Design the front end plate of a facade robot's sliding boom. It joins the boom's members and carries the washing head, which swings a few degrees about an upright axis. Positions are (sideways, up) in mm from the boom's middle.

- Guide tubes, 40 across, M8 thread in the end: (0, ±215).
- Square bars, 25 wide, M6 thread: (0, ±50).
- Cable rods, 12 across, M6 thread: (−131, 242) and (131, −242).
- Hinge lugs, 40 wide, each with two M6 threads at ±11 sideways: heights −22 and 162.
- Spring seats, 26 across, M4 thread: (±60, 70).
- Loads square to the plate: 880 N on one spring seat when the head meets its stop, while 560 N pull at the upper lug and 180 N at the lower; otherwise at most 260 N at a lug.
- Outdoors, wet; 30 a year.

Tubes, bars and rods end in one plane, so a flat plate can join them. It is laser-cut from 8 mm 6061, its small holes are drilled, its edges broken, and it is anodised.

A spine 56 wide links tubes, bars and lugs. The upper lug sits between a tube and a bar: 560 N bend the spine with 560 × 53 × 112 / 165 = 20,100 N mm, or 44 MPa across its two screw holes.

Two ears carry the spring seats and decide the thickness. The stop load acts 32 beyond the spine: 880 × 32 = 28,200 N mm on a root 50 high and 8 thick gives 53 MPa. At half the thickness it would be four times that, about 210 MPa against a yield near 275.

Two tapered arms reach out to the cable rods, on opposite corners only. Windows in the arms and in the lower spine save weight where little load passes. All outer corners are rounded by 10.

CAD program (build123d, mm):

```python
"""Boom plate."""

from build123d import *

X, Y, Z = Vector(1, 0, 0), Vector(0, 1, 0), Vector(0, 0, 1)
SIDES = (-1, 1)
STANDING = (Align.CENTER, Align.CENTER, Align.MIN)
CLEAR = {3: 3.4, 4: 4.5, 5: 5.5, 6: 6.6, 8: 9.0}
TUBE_Z = 215
BAR_Z = 50
END_T = 8
RODS = [(-131, 242), (131, -242)]
LUG_SCREW_Y = 11
BOOM_LUG_Z = (-22, 162)
SPRING_Y = 60
SPRING_Z = 70


def facing(point, way, across=None):
    """The place at a point whose z axis is way."""
    return Location(Plane(point, across or (Y if abs(Vector(way).X) > 0.99 else X - Vector(way) * Vector(way).X), way))


def outline(points, radius=0, plane=Plane.XY):
    """A polygon with its corners rounded."""
    with BuildSketch(plane) as sketch:
        Polygon(*(points if sum(a[0] * b[1] - a[1] * b[0] for a, b in zip(points, points[1:] + points[:1])) > 0 else points[::-1]), align=None)
        if radius:
            fillet(sketch.vertices(), radius)
    return sketch.sketch


def windows(boxes, radius, plane=Plane.XY):
    """Rounded rectangles, each given by two corners."""
    with BuildSketch(plane) as sketch:
        for u0, v0, u1, v1 in boxes:
            with Locations(((u0 + u1) / 2, (v0 + v1) / 2)):
                RectangleRounded(abs(u1 - u0), abs(v1 - v0), radius)
    return sketch.sketch


def drill(points, d, depth=60, way=Z):
    """Plain holes in the piece being built."""
    with Locations(*[facing(p, way) for p in points]):
        Cylinder(d / 2, depth, align=STANDING, mode=Mode.SUBTRACT)


def lug_screws(heights):
    return [(s * LUG_SCREW_Y, z) for z in heights for s in SIDES]


SPRINGS = [(s * SPRING_Y, SPRING_Z) for s in SIDES]

with BuildPart() as plate:
    extrude(outline([(28, 243), (-150, 262), (-150, 222), (-28, 180), (-28, 95), (-78, 88), (-78, 52), (-28, 45), (-28, -243), (150, -262), (150, -222), (28, -180), (28, 45), (78, 52), (78, 88), (28, 95)], 10), END_T)
    extrude(windows([(-12, -175, 12, -80), *[(-s * 40, s * 218, -s * 95, s * 236) for s in SIDES]], 8), END_T, mode=Mode.SUBTRACT)
    drill([(0, s * TUBE_Z) for s in SIDES], CLEAR[8])
    drill([(0, s * BAR_Z) for s in SIDES] + RODS + lug_screws(BOOM_LUG_Z), CLEAR[6])
    drill(SPRINGS, CLEAR[4])

result = plate.part
```
